Each half of a warehouse robot needs a roof, with the lift coming up through the middle. The datum is the robot's centre at floor level, x towards the end.
- The body's outline is 1,084 × 790 mm, with ends bowed at R1,500 and R185 corners.
- Side covers begin at y ±331 and continue the roof's surface: level at 255, falling 15 over the outer 72 mm, then rounded to upright.
- The lift plate, 632 × 532 with 91 mm corner cuts, moves up and down in the middle. Parts below it reach y ±271.5.
- The load deck comes down to height 284.
- M4 standoffs end at height 252, at (60, ±305) and (400, ±90).
- A scanner head, 58 mm in diameter, stands up through the roof at x 465.
- The end panel's top edge is at height 229, 10 mm inside the outline.
- A 44 × 24 mm grommet goes at (310, −304).
- Spills must not run into the lift. 600 a year.

At 600 a year, vacuum forming from 3 mm ABS keeps the tooling cheap. The two halves of the robot match when turned by 180°, so one shape covers both.

The lift opening decides the form. Round it the sheet rises in a collar to height 272, so that spills on the roof run outward. The collar also stiffens what would otherwise be a weak inner edge. It leans by 10° to come off the male tool. Inside it leaves 10 mm to the ends of the lift plate and about 4 mm to the parts that reach furthest sideways, and the deck stays 12 mm above it. A 3 mm sheet can't follow a sharp corner at the collar's foot, so the tool has a radius of 6 mm there, which leaves 3 mm on the upper face.

At the outer end the skin turns down to height 224 and overlaps the end panel by 5 mm, so no open joint faces up there. The edges stop at y ±330 and 1 mm short of the middle. The 2 mm seam between the halves also cuts the collar, and left open it would let drips into the lift, which the brief forbids. Waterproof tape, 25 mm wide, therefore closes the seam across the roof and up the collar's outer face. It is cut when a half comes off, and renewed when the half is back on. A 74 × 86 mm opening clears the scanner's head by 8 mm or more. It, the grommet's hole and four 4.5 mm screw holes are cut after forming. The scanner's opening has no rim, so by itself it would let spills run in round the head, onto the servo drives at one end of the robot and the battery at the other. A rubber sheet of 94 × 106 mm, with a 57 mm hole that grips the head, is therefore glued over it and laps the roof by 10 mm all round. The model leaves out both the tape and this sheet.

The model, in CadQuery:

```python
"""Top cover."""

import math
import cadquery as cq

CLEAR = {3: 3.4, 4: 4.5, 5: 5.5, 6: 6.6, 8: 9, 10: 11, 12: 13.5, 16: 17.5}
SIDES = (-1, 1)  # right, left
HALF_L, HALF_W, CORNER_R, BOW_R = 542, 395, 185, 1500
SHELL = 3
SHELL_LIP = 224
EAVE = 240
ROOF = 255
CROWN_W = 72
EAVE_R = 16
SEAM = 1  # from each half to the middle; waterproof tape closes the joint
SPLIT_Y = 330
COLLAR, COLLAR_TOP, COLLAR_DRAFT, COLLAR_R = (332, 282, 100), 272, 10, 30  # half length, half width, corner
FOOT_R = 3  # at the collar's foot, on the upper face; the tool's radius is larger by the sheet
COVER_SCREW_X = 60
COVER_SCREW_Y = 305
ROOF_POST = (400, 90)
ROOF_PLUG = (310, -304)
PLUG_HOLE = (44, 24, 7)
FLOOR = 33
SCANNER_X = 465
SCANNER_PASS = (74, 86)  # a rubber sheet glued over it grips the scanner's head


def polar(r, angle, centre=(0, 0)):
    return centre[0] + r * math.cos(math.radians(angle)), centre[1] + r * math.sin(math.radians(angle))


def outline(inset=0, z=0):
    """The plan of body and deck: straight sides, bowed ends, round corners."""
    bow, cy = (HALF_L - BOW_R, 0), HALF_W - CORNER_R
    turn = math.degrees(math.asin(cy / (BOW_R - CORNER_R)))
    centre = polar(BOW_R - CORNER_R, turn, bow)
    a, m, b = (polar(CORNER_R - inset, angle, centre) for angle in (turn, 45, 90))
    return (
        cq.Workplane("XY", origin=(0, 0, z))
        .moveTo(a[0], -a[1])
        .threePointArc((HALF_L - inset, 0), (a[0], a[1]))
        .threePointArc((m[0], m[1]), (b[0], b[1]))
        .lineTo(-b[0], b[1])
        .threePointArc((-m[0], m[1]), (-a[0], a[1]))
        .threePointArc((inset - HALF_L, 0), (-a[0], -a[1]))
        .threePointArc((-m[0], -m[1]), (-b[0], -b[1]))
        .lineTo(b[0], -b[1])
        .threePointArc((m[0], -m[1]), (a[0], -a[1]))
        .close()
    )


def octagon(half_l, half_w, cut, r):
    x, y = half_l - cut, half_w - cut
    points = [
        (half_l, -y), (half_l, y), (x, half_w), (-x, half_w),
        (-half_l, y), (-half_l, -y), (-x, -half_w), (x, -half_w),
    ]
    return cq.Sketch().polygon(points + points[:1]).vertices().fillet(r).reset()


def skin(wall):
    """The white shell as one solid, or the room inside it: upright sides, a round eave, a shallow crown."""
    slope = (ROOF - EAVE) / CROWN_W
    eave = EAVE + wall * (slope - math.hypot(1, slope))
    rise = ROOF - wall - eave
    return (
        outline(wall, FLOOR - wall)
        .extrude(ROOF - FLOOR)
        .faces(">Z").edges().chamfer(rise, rise / slope)
        .edges().filter(lambda e: abs(e.Center().z - eave) < 0.01)
        .fillet(EAVE_R - wall)
    )


def collar_form(wall, top):
    """A chamfer from the eave's height up gives the draft, in true planes and cones that the foot's fillet can follow."""
    lean = math.tan(math.radians(COLLAR_DRAFT))
    inset = (EAVE - ROOF) * lean + wall * math.hypot(1, lean)
    plan = octagon(COLLAR[0] - inset, COLLAR[1] - inset, COLLAR[2] - inset * (2 - math.sqrt(2)), COLLAR_R - inset)
    return (
        cq.Workplane("XY", origin=(0, 0, EAVE - 5))
        .placeSketch(plan)
        .extrude(top - EAVE + 5)
        .faces(">Z").edges().chamfer(top - EAVE, (top - EAVE) * lean)
    )


def roof_form(wall, top):
    """Roof and collar as one solid, or the room inside them, with a round foot to the collar."""

    def at_foot(edge):
        c = edge.Center()
        return abs(c.z - ROOF + wall) < 0.01 and abs(c.x) < COLLAR[0] + 1 and abs(c.y) < COLLAR[1] + 1

    return skin(wall).union(collar_form(wall, top)).edges().filter(at_foot).fillet(FOOT_R + wall)


def opening(length, width, r, x, y):
    return (
        cq.Workplane("XY", origin=(x, y, SHELL_LIP))
        .rect(length, width)
        .extrude(COLLAR_TOP - SHELL_LIP)
        .edges("|Z").fillet(r)
    )


ROOF_HOLES = [(x, s * y) for x, y in ((COVER_SCREW_X, COVER_SCREW_Y), ROOF_POST) for s in SIDES]

quarter = cq.Workplane("XY", origin=(SEAM, 0, SHELL_LIP)).box(
    HALF_L + 10, 2 * SPLIT_Y, COLLAR_TOP, centered=(False, True, False)
)
screw_holes = (
    cq.Workplane("XY", origin=(0, 0, SHELL_LIP))
    .pushPoints(ROOF_HOLES)
    .circle(CLEAR[4] / 2)
    .extrude(COLLAR_TOP - SHELL_LIP)
)

cover = (
    roof_form(0, COLLAR_TOP)
    .cut(roof_form(SHELL, COLLAR_TOP + 1))
    .intersect(quarter)
    .cut(opening(*SCANNER_PASS, 8, SCANNER_X, 0))
    .cut(opening(*PLUG_HOLE, *ROOF_PLUG))
    .cut(screw_holes)
)

result = cover
```
